Design the drive wheel for a steel-cored rubber track. Distances run outboard from the track's middle, in mm.

- Track: 48 pitch, 22 pitches to a turn, on a pitch radius of 168. Its drive bars are 16 round, with their centres 8 inside the pitch line. Guide horns leave 29 between them, and the floor of the tooth pockets lies 5.5 outside the pitch line.
- Motor: its nose, 110 across, ends at 12. The shaft then tapers 1:10 from 40 diameter at 14, behind a 42 shoulder, and has a key 10 wide whose top is 22.5 from the axis.
- A 4 mm washer and a 27 mm nut follow the hub and must end within 100.
- Torque is 1,050 Nm at most; the track pulls with up to 17 kN.
- It turns at 27 rpm in grit and mud, without lubrication.
- It must come off with a puller.
- 1,000 a year.

Grit wears the teeth, so they need a hard skin on a tough body: 42CrMo4, with the teeth induction hardened to 50 HRC. A dished wheel with a long hub would waste most of a billet, so it is sand cast with 2° of draft from a parting through the teeth.

The 22 gaps have 8.5 mm radii for the 16 mm bars and 3 mm of backlash. Teeth are 22 mm wide, 3.5 mm clear of the horns each side. Beside the bars they are about 25 mm thick; the full 6.6 kN on one tooth shears it at 12 MPa. The rim is 18 mm deep under the gaps, so that metal can feed every tooth.

The 11 mm web is dished outward round the motor's nose, and the hub runs from 15 to 68. Its taper is bored and its keyway broached. A 2 mm relief at the bore's mouth keeps it off the shaft's shoulder. A puller hooks behind the rim.

The part in CadQuery (millimetres):

```python
"""Sprocket."""

from math import atan2, cos, hypot, pi, radians, sin, sqrt, tan
import cadquery as cq

PITCH = 48
TEETH = 22
PITCH_R = TEETH * PITCH / (2 * pi)
BAR_H, BAR_D = -8, 16  # the drive bars lie in the carcass, next to the cords
SEAT_R = PITCH_R + BAR_H - BAR_D / 2
FRAME_HALF = 88
TAPER_D = 40
TAPER_Z = 102
TAPER = 1 / 10
KEY_W = 10
KEY_H = 8
KEY_SEAT_R = 14.5
SPROCKET_TIP_R, SPROCKET_W = 170, 22  # the teeth reach past the cords, and end 3.5 short of the pockets' floor
SPROCKET_RIM_R = 134  # under the gaps the rim is 18 deep, so that the risers feed every tooth through it
GAP_R, GAP_FLANK, BACKLASH, TIP_R = 8.5, 22, 3, 3
WEB_T, DISH_R, DISH_FOOT_R = 11, 60, 100
HUB_D, HUB_FROM, HUB_TO, HUB_GRIP = 70, 15, 68, 30
HUB_RELIEF = 2  # the bore's mouth clears the shaft's shoulder as the nut draws the hub up its taper
KEYWAY_TO = KEY_SEAT_R + KEY_H + 0.3
CAST_DRAFT, CAST_R = 2, 4
HUB_BORE = TAPER_D - TAPER * (FRAME_HALF + HUB_FROM - TAPER_Z)


def tooth_section(z):
    """One tooth at height z, from the middle of the gap on +X to the middle of the next gap."""
    inset = z * tan(radians(CAST_DRAFT))
    flank, half_pitch = radians(GAP_FLANK), pi / TEETH
    gap_r, tip_r = GAP_R + inset, TIP_R - inset

    def polar(centre, r, angle):
        return (centre[0] + r * cos(angle), centre[1] + r * sin(angle))

    def opposite(p):
        c, s = cos(2 * half_pitch), sin(2 * half_pitch)
        return (p[0] * c + p[1] * s, p[0] * s - p[1] * c)

    # centres of the roundings at the gap's root and at the tooth's tip
    root = (SEAT_R + GAP_R, BACKLASH / 2)
    across = -root[0] * sin(flank) + root[1] * cos(flank) + GAP_R + TIP_R
    along = sqrt((SPROCKET_TIP_R - TIP_R) ** 2 - across**2)
    tip = (along * cos(flank) - across * sin(flank), along * sin(flank) + across * cos(flank))
    assert hypot(*tip) < SPROCKET_TIP_R
    tip_angle = atan2(tip[1], tip[0])

    inner = (SPROCKET_RIM_R + 5, 0)
    seat = (SEAT_R - inset, 0)
    root_from = (SEAT_R - inset, BACKLASH / 2)
    root_mid = polar(root, gap_r, (pi + pi / 2 + flank) / 2)
    root_to = polar(root, gap_r, pi / 2 + flank)
    tip_from = polar(tip, tip_r, flank - pi / 2)
    tip_mid = polar(tip, tip_r, (flank - pi / 2 + tip_angle) / 2)
    tip_to = polar(tip, tip_r, tip_angle)
    crest = polar((0, 0), SPROCKET_TIP_R - inset, half_pitch)

    return (
        cq.Workplane("XY", origin=(0, 0, z))
        .moveTo(*inner)
        .lineTo(*seat)
        .lineTo(*root_from)
        .threePointArc(root_mid, root_to)
        .lineTo(*tip_from)
        .threePointArc(tip_mid, tip_to)
        .threePointArc(crest, opposite(tip_to))
        .threePointArc(opposite(tip_mid), opposite(tip_from))
        .lineTo(*opposite(root_to))
        .threePointArc(opposite(root_mid), opposite(root_from))
        .lineTo(*opposite(seat))
        .lineTo(*opposite(inner))
        .close()
        .val()
    )


def sprocket_casting():
    """Toothed rim, dished web and hub."""
    lean, w, t = tan(radians(CAST_DRAFT)), SPROCKET_W / 2, WEB_T / 2
    hub_r = HUB_D / 2 + 2
    web = [(0, HUB_FROM), (DISH_R, HUB_FROM), (DISH_FOOT_R, -t), (SPROCKET_RIM_R - 3, -t), (SPROCKET_RIM_R, -w), (SPROCKET_RIM_R + 6, -w),
           (SPROCKET_RIM_R + 6, w), (SPROCKET_RIM_R, w), (SPROCKET_RIM_R - 3, t), (DISH_FOOT_R + 3, t), (DISH_R + 3, HUB_FROM + WEB_T + 1),
           (hub_r + (HUB_TO - HUB_FROM - WEB_T - 1) * lean, HUB_FROM + WEB_T + 1), (hub_r, HUB_TO), (0, HUB_TO)]
    section = cq.Sketch().polygon([*web, web[0]])
    for k, r in {2: 20, 3: CAST_R, 8: CAST_R, 9: 20, 10: 12, 11: 6}.items():
        section = section.reset().vertices(cq.NearestToPointSelector((*web[k], 0))).fillet(r)
    body = cq.Workplane("XZ").placeSketch(section.reset()).revolve(360, (0, 0), (0, 1))

    half = cq.Solid.makeLoft([tooth_section(0), tooth_section(w)], True)
    tooth = cq.Workplane(obj=half).mirror("XY", union=True)
    teeth = [tooth.rotate((0, 0, 0), (0, 0, 1), k * 360 / TEETH).val() for k in range(TEETH)]
    return cq.Workplane(obj=body.val().fuse(*teeth).clean())


small = HUB_BORE - TAPER * (HUB_TO - HUB_FROM)
bore = [(0, HUB_FROM), (HUB_BORE / 2 + HUB_RELIEF, HUB_FROM), (HUB_BORE / 2 - TAPER * HUB_RELIEF / 2, HUB_FROM + HUB_RELIEF), (small / 2, HUB_TO), (0, HUB_TO)]
piece = sprocket_casting().cut(cq.Workplane("XZ").polyline(bore).close().revolve(360, (0, 0), (0, 1)))
piece = piece.cut(cq.Workplane("XY", origin=(0, 0, HUB_TO - HUB_GRIP)).circle(HUB_D).circle(HUB_D / 2).extrude(HUB_GRIP))
piece = piece.faces(">Z").edges(cq.selectors.RadiusNthSelector(-1)).chamfer(1)
piece = piece.cut(
    cq.Workplane("XY", origin=(0, 0, HUB_FROM)).box(KEYWAY_TO, KEY_W, HUB_TO - HUB_FROM, centered=(False, True, False))
)

result = piece
```
